The stages of a forklift's mast slide past each other on bronze strips screwed to the rails' edges. Welding leaves each stage a little different, so something thin has to set every strip's clearance.

- Rail edge: flat, 18 mm wide.
- Strip: 120 × 18 × 3 mm with 2 mm corner radii, held by two M4 screws 35 mm either side of its middle.
- Nominal gap from the rail's edge to the next rail: 4 mm. Wanted running clearance: 0.5 mm.
- The next rail presses on a strip with up to about 13 kN.
- Damp halls and some grease, -10 to 45 °C.
- 1,800 a year at one per strip.

A 4 mm gap less the 3 mm strip and 0.5 mm of clearance leaves 0.5 mm, so that is the nominal thickness. A stage that comes out of welding wider or narrower gets another gauge of the same outline.

The shim has the strip's full outline, 120 × 18 mm with 2 mm corners. The 13 kN then spreads to about 6 MPa, and the strip lies flat. A slotted shim could be slipped in without taking the screws out, but it would leave the bronze hollow near them.

The two holes are 4.5 mm, plain clearance for M4, so the screws locate the shim and nothing has to be countersunk in thin sheet.

Stainless shim sheet comes in close thicknesses. It doesn't rust, and rust under the strip would eat up the clearance. It is laser-cut, so another thickness needs no tool.

The model, in build123d:

```python
"""Wear strip shim."""

from build123d import *

RAIL_WALL = 18
WEAR_SHIM = 0.5
WEAR_L = 120
WEAR_SCREWS = [(-35, 0), (35, 0)]
CLEAR = {3: 3.4, 4: 4.5, 5: 5.5, 6: 6.6, 8: 9, 10: 11, 12: 13.5, 14: 15.5, 16: 17.5, 20: 22}
PLAN = Plane.XY
CUT = Mode.SUBTRACT


def outline(plane, *corners):
    """A closed outline through corners (u, v), or (u, v, radius) where they are round."""
    with BuildSketch(plane) as sketch:
        Polygon(*[corner[:2] for corner in corners], align=None)
        for u, v, radius in [corner for corner in corners if len(corner) > 2]:
            fillet(sketch.vertices().sort_by_distance((u, v, 0))[0], radius)
    return sketch.sketch


def rectangle(plane, u0, u1, v0, v1, radius=0):
    return outline(plane, *[(u, v, radius) if radius else (u, v) for u, v in ((u0, v0), (u1, v0), (u1, v1), (u0, v1))])


def circles(plane, d, *centres):
    with BuildSketch(plane) as sketch:
        with Locations(*centres):
            Circle(d / 2)
    return sketch.sketch


with BuildPart() as p:
    extrude(rectangle(PLAN, -WEAR_L / 2, WEAR_L / 2, -RAIL_WALL / 2, RAIL_WALL / 2, 2), WEAR_SHIM)
    extrude(circles(PLAN, CLEAR[4], *WEAR_SCREWS), WEAR_SHIM, mode=CUT)

result = p.part
```
